A magnet ring on the end of a hollow motor shaft tells a robot joint its angle. Design the hub that carries the ring. Heights are from the shaft's end face, positive outward.

- Shaft: 24.47 mm outside, 19 mm bore, with a flat 11.5 mm from the axis. The brake ends at -5.5 mm.
- Magnet ring: 34.5 mm outside, 20 mm bore, 1 mm thick. Its reading chip is 0.9 mm high, under a board at +7.0 mm, and needs 0.4 mm of air.
- A slow tube, 17 mm across at this end, runs through the shaft and needs support here from a 17 x 23 x 4 mm ball bearing.
- A fixed plate round the hub has a 44 mm hole.
- Speed up to 3000 rpm; the hub must come off for brake service.
- 900 a year.

The chip fixes the main height: 7.0 - 0.9 - 0.4 - 1.0 puts the ring's seat at 4.7 mm above the shaft's end. I turn the hub in 6061-T6, which is light and doesn't disturb the magnet's field.

A 24.5 mm bore, 5 mm deep, slips over the shaft until the hub stops on the end face, so the height needs no setting. One M3 set screw bears on the shaft's flat and lets the hub come off again.

From the other side, a 22.99 mm seat grips the bearing's outer ring. The 20 mm hole below it stays clear of the inner ring, which turns with the tube. The bearing lies 0.2 mm under the magnet's seat, and the magnet ring covers its outer edge. A rim 0.6 mm high centres the magnet for bonding. At 36.5 mm the hub's widest part clears the 44 mm hole by 3.75 mm all round.

The model, in build123d:

```python
"""Large encoder hub. z points outward; the shaft's end face, from which the brief measures, lies at z = 41.5."""

import math
from types import SimpleNamespace
from build123d import *

BOND = 0.1
PRESS = 0.01
FREE = 0.2
EDGE = 0.3
RIM = 3
BAND_STRETCH, BAND_SQUEEZE = 0.022, 0.5  # a seal band's bore is so much under its seat; its end presses so far on the slide ring
END_ROOM = 1.5
UPPER_PILLAR = 12
REAR_PLATE = 5.5
REAR_LIP = 1.5
PRELOAD_SPRING = 1
LEG = 8
LEG_CORNER = 5
DECK_GAP = 3
BEARING_LIP = 1.5
LOCK_RING = 4.5
SHAFT_NUT = 3
LOCK_RELIEF = 1.5
HUB_LENGTH = 5
HUB_DISC = 2.5
HUB_RIM = 0.6
RING_HUB = 8
MAGNET = 1
READ_CHIP = 0.9
AIR_GAP = 0.4
READ_GAP = READ_CHIP + AIR_GAP
BOARD = 1.6
WIRE_PLATE = 1.5
RUBBER_LIP = 1.5
NECK = (9, 3.5)


def joint_sizes(**given):
    """A module lies along z, its cap up and its output down; its side port leaves along +x at z = 0. Adds the heights of the stack."""
    s = SimpleNamespace(**given)
    s.rebate = s.port - 2 * s.band
    s.band_bore, s.band_end = round(s.rebate * (1 - BAND_STRETCH), 1), s.gap - s.slide_ring + BAND_SQUEEZE
    s.reach = s.port_face + s.gap + s.nose  # from this axis to the middle of the module on its port
    s.spigot = s.band_seat - 0.5
    s.gear_back = s.gear_length - s.nose
    s.seat = s.gear_back + s.front_plate
    s.ring_top = s.seat + s.ring
    s.seal_start = s.seat - 0.5
    s.front_shoulder = s.seal_start - BEARING_LIP
    s.front_bearing = s.front_shoulder - s.bearing[2]
    s.boss_end, s.lock_thread = s.front_bearing - LOCK_RING, s.bearing[1] + 2
    s.lock_thread_end = s.front_bearing + 0.5 - LOCK_RELIEF
    s.cam_start = s.pilot + END_ROOM - s.nose
    s.cam_end, s.nut_start = s.cam_start + s.cam, s.cam_start - 0.5
    s.hub_start, s.nut = s.nut_start + SHAFT_NUT, s.cam_hub + 2
    s.nut_thread_end = s.hub_start + 0.5
    s.pocket = s.pilot - s.nose - s.inner_seal[2]
    s.shaft_start = s.pocket + 0.5
    s.stator_start = s.stator_top - s.stator[2]
    s.rotor_start = s.stator_top - (s.stator[2] + s.rotor[1]) / 2
    s.plate_start, s.plate_top = s.stator_top + 0.5, s.deck + REAR_PLATE
    s.rear_bearing = s.plate_top - REAR_LIP - PRELOAD_SPRING - s.bearing[2]
    s.brake_top = s.plate_top + s.brake[1]
    s.encoder_start = s.brake_top + 0.5
    s.shaft_end = s.encoder_start + HUB_LENGTH
    s.tube_bearing_at = s.shaft_end + 0.5
    s.encoder_top = s.tube_bearing_at + s.tube_bearing[2] + FREE
    s.board = s.encoder_top + MAGNET + READ_GAP
    s.carrier_deck, s.output_ring_at = s.board - DECK_GAP, s.board + BOARD + READ_GAP
    s.wire_plate = s.board + BOARD + UPPER_PILLAR
    s.pillar_top = s.wire_plate + WIRE_PLATE + UPPER_PILLAR
    s.tube_top = s.output_ring_at + RING_HUB
    s.tube_seat, s.ring_seat = s.tube_bearing[0], s.tube_bearing[0] - 0.5
    s.upper_neck, s.lower_neck = s.wire_plate + WIRE_PLATE + RUBBER_LIP + NECK[1], -s.nose - s.floor - RUBBER_LIP - NECK[1]
    s.board_d = s.barrel - 2 * RIM - s.board_play
    s.carrier_bore = s.board_d - 2 * LEG
    s.carrier_disc = s.carrier_bore - 2 * LEG_CORNER + 1
    return s


LARGE = joint_sizes(
    name="Large", barrel=116, port=114, wall=4, blend=8, nose=66, port_face=74, cut=50, cap_top=88, cap_edge=8, cap_wall=2.5,
    pillar_circle=98, clock=30,
    band=1.5, band_seat=12, gap=4, slide_ring=1.5, socket=102, screw=4, radial_screws=10, radial_length=12,  # coupling
    gear=110, gear_length=34, gear_ring=22, race=85, roller=4, spline=63, flex_wall=0.7, cam=13, cam_hub=28, oldham=38, register=92,  # size 25 gear unit
    gear_circle=102, output_circle=77, gear_screws=12, output_screws=16, gear_screw_length=35, output_screw_length=16, gear_start=15,
    floor=7, cup=86, pilot=4.5, o_ring=(60, 1.5), output_seal=6, front_plate=5, front_boss=48, ring=12, sleeve=89, lug=9,
    stator=(80, 52, 34), stator_top=8, rotor=(51, 25), deck=12.5, plate_pilot=76, bearing=(25, 37, 7), seal=(28, 37, 4), inner_seal=(22, 28, 4),
    washer=(36.4, 29.2, 0.5), waves=4, washer_free=1.9, preload=200,
    shaft_bore=19, nut_thread=24, rotor_seat=28, hub_seat=24.5, flat=11.5, tube=(18, 14), tube_bearing=(17, 23, 4),
    brake=(68, 18), brake_circle=59, brake_screw_length=25, encoder_hub=33, encoder=(34.5, 20), pole=1.5, carrier_hole=44,
    board_play=4, plate_hub=42, carrier_screw_length=30, harness_notch=(20, 41), notch=(16, 42),
    bend=9, lead=2.4, lead_circle=72,
    plugs=dict(port=(30, 18), tube=(30, -18), port_power=(44, 41), tube_power=(44, -41), motor=(43, 145), brake=(44, 97)))  # radius and angle on the board


def radial(diameter, z, count, start=0):
    """Places round a cylinder, each with its z pointing out."""
    return [Rot(0, 0, start + 360 * k / count) * Pos(diameter / 2, 0, z) * Rot(0, 90, 0) for k in range(count)]


def chamfered(outline):
    """A lathe outline of (diameter, z) or (diameter, z, chamfer) corners as plain (diameter, z) points."""
    points = []
    for k, (d, z, *size) in enumerate(outline):
        for other in (outline[k - 1], outline[(k + 1) % len(outline)]) if size else ():
            share = size[0] / math.hypot((other[0] - d) / 2, other[1] - z)
            points.append((d + (other[0] - d) * share, z + (other[1] - z) * share))
        if not size:
            points.append((d, z))
    return points


def half_section(outline):
    """The sketch that revolves about z into a turned piece."""
    return Plane.XZ * Face(Wire.make_polygon([(d / 2, z) for d, z in chamfered(outline)]))


class Bore(BasePartObject):
    """A stepped hole, down from each location: (diameter, depth) for each step. The last one ends flat or in a drill's point."""

    def __init__(self, *steps, point=False, sunk=0):
        outline, level = [(0, 1), (steps[0][0], 1)], 0
        if sunk:
            outline, level = [(0, EDGE), (sunk + 2 * EDGE, EDGE)], (steps[0][0] - sunk) / 2
        for k, (d, depth) in enumerate(steps):
            outline += [(d, level), (d, -depth)] if k or sunk else [(d, -depth)]
            level = -depth
        outline.append((0, level - point * steps[-1][0] / 2 / math.tan(math.radians(59))))
        super().__init__(Solid.revolve(half_section(outline), 360, Axis.Z), mode=Mode.SUBTRACT)


def encoder_hub_outline(s):
    """Screwed to the motor shaft's end, it carries the wire tube's bearing, and the motor's ring inside a rim."""
    ring, rim, step = s.encoder[0] + BOND / 2, s.encoder_top + HUB_RIM, s.encoder_top - HUB_DISC
    disc, seat, lip = s.encoder[0] + 2, s.tube_bearing[1] - PRESS, s.tube_bearing[1] - 3
    return [(s.encoder_hub, s.encoder_start, EDGE), (s.encoder_hub, step), (disc, step, EDGE), (disc, rim, EDGE), (ring, rim), (ring, s.encoder_top), (seat, s.encoder_top, EDGE),
            (seat, s.tube_bearing_at), (lip, s.tube_bearing_at), (lip, s.shaft_end), (s.hub_seat, s.shaft_end), (s.hub_seat, s.encoder_start, EDGE)]


def hub_screw_place(s, diameter):
    return radial(diameter, s.encoder_start + HUB_LENGTH / 2, 1)[0]


s = LARGE

with BuildPart() as part:
    revolve(half_section(encoder_hub_outline(s)), Axis.Z)
    with Locations(hub_screw_place(s, s.encoder_hub)):
        Bore((3, (s.encoder_hub - s.hub_seat) / 2 + 0.5))

result = part.part
```
